Light passes into, between and out of the chambers of our optical housing through openings in its walls. At five of them only a narrow band may pass, and one design must serve all five: 5,000 a year, without press tools.

Measure from the foot of the wall, below the middle of the beam, where the wall meets a milled floor seat 22 mm deep. The beam crosses 33 mm up. The wall is flat over a width of 27 mm. The opening in it is at worst a 16 mm round hole on the beam, or a notch 12 mm wide from 25 mm up to the rim. The lid's black foam hangs 54 mm above the seat. The floor has two M3 threads 9 mm from the wall, 6 mm either side.

The spectrum spreads sideways at 8.3 nm/mm; pass 15 nm of it, over 10 mm of height. Light arrives from a grating 26 mm wide, at the nearest 100 mm away.

A band of 15 nm at 8.3 nm/mm asks for an opening 1.8 mm wide. It is 10 mm high and centred 33 mm up.

The edges should be thin, because light arrives at a slant. In 0.5 mm sheet the outermost ray loses 0.5 × 13 / 100 = 0.07 mm; a thicker plate would shade more. Steel DC01 takes the 0.5 mm bend radius without cracking. Laser cutting and one bend need no press tool, and the opening lies far enough from the bend to stay true.

The upright also closes the hole in the wall. Its 26 mm width fits the 27 mm flat and overlaps the notch by 7 mm on each side. Its 55 mm height brings it level with the housing's rim, and like the rim it sinks 1 mm into the lid's foam. At 54 mm it would only just touch the foam, with no squeeze: if the upright or the foam came out 0.2 mm short, stray light would pass over the top at a notch.

The foot is 14 mm long, inside the seat, with two 3.4 mm holes for the M3 screws. The part is blackened, so that the light it stops is not thrown back into the chamber.

The part in CadQuery (millimetres):

```python
"""Slit."""

import cadquery as cq

SIDES = (-1, 1)
CLEAR = {3: 3.4, 4: 4.5}  # clearance holes, by thread

SEAT = 7
BEAM = 40
RIM = 62
SLIT = (1.8, 10)  # 15 nm
FOOT_HOLES = [(9, s * 6) for s in SIDES]
SLIT_T = 0.5


def bracket(width, height, t):
    """An angle whose upright has its outer face at x = 0, and whose foot points to +x."""
    foot_holes = cq.Workplane("XY").pushPoints(FOOT_HOLES).circle(CLEAR[3] / 2).extrude(t)
    return (
        cq.Workplane("XZ")
        .moveTo(14, 0)
        .lineTo(2 * t, 0)
        .tangentArcPoint((0, 2 * t), relative=False)
        .lineTo(0, height)
        .lineTo(t, height)
        .lineTo(t, 2 * t)
        .tangentArcPoint((2 * t, t), relative=False)
        .lineTo(14, t)
        .close()
        .extrude(width / 2, both=True)
        .cut(foot_holes)
    )


slit = cq.Workplane("XY", origin=(SLIT_T / 2, 0, BEAM - SEAT)).box(SLIT_T, *SLIT)

result = bracket(26, RIM - SEAT, SLIT_T).cut(slit)  # level with the rim, 1 mm into the lid's foam
```
